Datum: top of the key board, under the middle key; x right, y forward; mm.
- Returns seven keys and closes their contacts on a circuit board. 150,000 a year.
- Keys: (0, 0), (0, ±15.5), (±15.5, 0), (±16.4, −17.3). Their 3 mm stems end 4.5 above the board at rest and travel 1.2.
- A bought carbon pill, 3 × 0.5, must bridge the comb under each key before the travel ends. Press: 2 N at most.
- Key studs, 1.5 across, land on the board. From each key's centre: middle (±6.35, ±6.35); side keys 9.4 outward, and 4.6 inward at 7.8 to each side; corner keys (±9.1, 0) and (0, ±5.8), turned +47° on the right, −47° on the left.
- A panel, D-shaped, 55 × 56, clamps the mat 1.0 above the board. Its 4.4 mm posts stand at (±30.7, −12) and (±29, 13.5).

One sheet of silicone does the work of seven springs and seven switches, and it is pressed straight onto the carbon pills. The sheet is 1 mm thick, as the panel clamps it, with 24 holes for the studs and four for the posts.

Each dome is 4.8 mm high against 4.5 under the stem, so 0.3 of preload keeps the key from rattling. The pill starts 1.25 above the board, 0.95 once preloaded. It lands 0.25 before the key's stop, and that last bit presses it onto the comb.

The web is a flat cone, 0.52 thick for the sake of its snap; silicone fills down to about 0.3. In 50 Shore A silicone it should snap at about 1.6 N, which needs a test.

A closed dome would act as an air cushion. Channels 1.5 wide and 0.3 deep in the underside join all seven and open at the front and rear edges.

The model, in CadQuery:

```python
"""Contact mat. The origin is on top of the key board, 5 behind the middle key; KEY_BOARD_TOP and STEM_Z are heights over the floor that the product stands on."""

import math
import cadquery as cq

Z = cq.Vector(0, 0, 1)
SIDES = (-1, 1)
BOSS = 4.6
WINDOW = [(0, -22.8), (13, -22.4), (22, -20), (26.3, -13), (27.7, 0), (26.1, 14), (19.7, 24.7), (10, 31.3), (0, 33.3)]
PAD_Y = 5
ARROW_AT, CORNER_AT, CORNER_TURN = 15.5, (16.4, -12.3), 47
OK_KEY = [(-7.2, -7.2, 2.8), (0, -7.5, 40), (7.2, -7.2, 2.8), (7.5, 0, 40), (7.2, 7.2, 2.8), (0, 7.5, 40), (-7.2, 7.2, 2.8), (-7.5, 0, 40)]
ARROW_KEY = [(-9.6, -5.8, 2.9), (0, -6.5, 40), (9.6, -5.8, 2.9), (6.2, 3, 22), (0, 11.3, 2.6), (-6.2, 3, 22)]
CORNER_KEY = [(-11.3, 0, 2.2), (0, -6.9, 5), (11.3, 0, 2.2), (0, 6.9, 5)]
KEY_BOARD_TOP = 100.2
MAT_T = 1
KEY_SCREWS = [(s * x, y) for s in SIDES for x, y in ((30.7, -7), (29, 18.5))]
STOP_D = 1.5
STEM_Z = 104.7
KEYS = [(0, PAD_Y, 0), *[(-ARROW_AT * math.sin(math.radians(a)), PAD_Y + ARROW_AT * math.cos(math.radians(a)), a) for a in (0, 90, 180, 270)],
        *[(s * CORNER_AT[0], CORNER_AT[1], s * CORNER_TURN) for s in SIDES]]


def smooth(half, grow=0.0):
    """Points on a closed curve through half an outline and its mirror image, moved outward by grow."""
    points = [cq.Vector(*p) for p in half + [(-u, v) for u, v in half[-2:0:-1]]]
    curve = cq.Edge.makeSpline(points, periodic=True)
    return [curve.positionAt(k / 32) + curve.tangentAt(k / 32).cross(Z) * grow for k in (*range(3, 32), *range(3))]


KEY_SHAPES = [OK_KEY, *[ARROW_KEY] * 4, *[CORNER_KEY] * 2]


def key_place(k):
    x, y, turn = KEYS[k]
    return cq.Location((x, y, 0), (0, 0, turn))


def key_stops(shape):
    """The middles of the small corner arcs of a key, 0.2 inside its outline."""
    stops = []
    for before, here, after in zip(shape[-1:] + shape[:-1], shape, shape[1:] + shape[:1]):
        r = here[2]
        if r < 6:
            p = cq.Vector(*here[:2])
            a, b = (p - cq.Vector(*before[:2])).normalized(), (cq.Vector(*after[:2]) - p).normalized()
            out = (a + b).cross(Z).normalized()
            stops.append(p + out * (r - 0.2 - r / math.cos(a.getAngle(b) / 2)))
    return stops


def screw_tab(x, y, r, height):
    return (
        cq.Workplane()
        .box(8 + r + 0.1, 2 * r, height, centered=(False, True, False))
        .edges("|Z and >X")
        .fillet(r - 0.1)
        .translate((-8, 0, 0))
        .rotate((0, 0, 0), (0, 0, 1), math.degrees(math.atan2(y - PAD_Y, x)))
        .translate((x, y, 0))
    )


DOME_PRELOAD, PILL_Z, PILL_D, PILL_T = 0.3, 1.25, 3, 0.5
DOME_H = STEM_Z - KEY_BOARD_TOP + DOME_PRELOAD
WEB_T, WEB_FOOT, WEB_KNEE, VENT_W, VENT_H = 0.52, (4.1, MAT_T), (2.6, 2.3), 1.5, 0.3


def web(d):
    """The foot and the knee of the web, d outside its middle."""
    (r0, z0), (r1, z1) = WEB_FOOT, WEB_KNEE
    out = d * math.hypot(r0 - r1, z1 - z0) / (z1 - z0)
    return (r0 + out, z0), (r1 + out - d * (r0 - r1) / (z1 - z0), z1 + d)


(foot, knee), (inner_foot, inner_knee), pill_top = web(WEB_T / 2), web(-WEB_T / 2), PILL_Z + PILL_T

mat = (
    cq.Workplane()
    .spline(smooth(WINDOW, -0.15), periodic=True, parameters=list(range(33)), makeWire=True)
    .extrude(MAT_T)
)
for x, y in KEY_SCREWS:
    mat = mat.union(screw_tab(x, y, 3.2, MAT_T))

stops = [(key_place(k) * cq.Location(at)).toTuple()[0] for k, shape in enumerate(KEY_SHAPES) for at in key_stops(shape)]
mat = mat.pushPoints(KEY_SCREWS).circle((BOSS - 0.1) / 2).cutBlind(MAT_T)
mat = mat.pushPoints(stops).circle((STOP_D + 0.8) / 2).cutBlind(MAT_T)

# Seven domes, each with a stud that is moulded onto its carbon pill
dome = (
    cq.Workplane("XZ")
    .polyline([(0, 0.5), (foot[0], 0.5), foot, knee, (knee[0] - 0.7, DOME_H), (0, DOME_H)])
    .close()
    .revolve(360, (0, 0, 0), (0, 1, 0))
    .edges(">Z")
    .fillet(0.4)
)
hollow = (
    cq.Workplane("XZ")
    .polyline([(0, -1), (inner_foot[0] + 0.1, -1), inner_foot, inner_knee, (PILL_D / 2 + 0.2, inner_knee[1]), (PILL_D / 2, pill_top), (0, pill_top)])
    .close()
    .revolve(360, (0, 0, 0), (0, 1, 0))
)
for x, y, _ in KEYS:
    mat = mat.union(dome.translate((x, y, 0))).cut(hollow.translate((x, y, 0)))

# Air channels link all domes and open at the front and rear edges
mat = mat.cut(cq.Workplane().box(VENT_W, 80, 2 * VENT_H))
for x, y in ((ARROW_AT, PAD_Y), CORNER_AT):
    mat = mat.cut(cq.Workplane().box(2 * x, VENT_W, 2 * VENT_H).translate((0, y, 0)))

result = mat
```
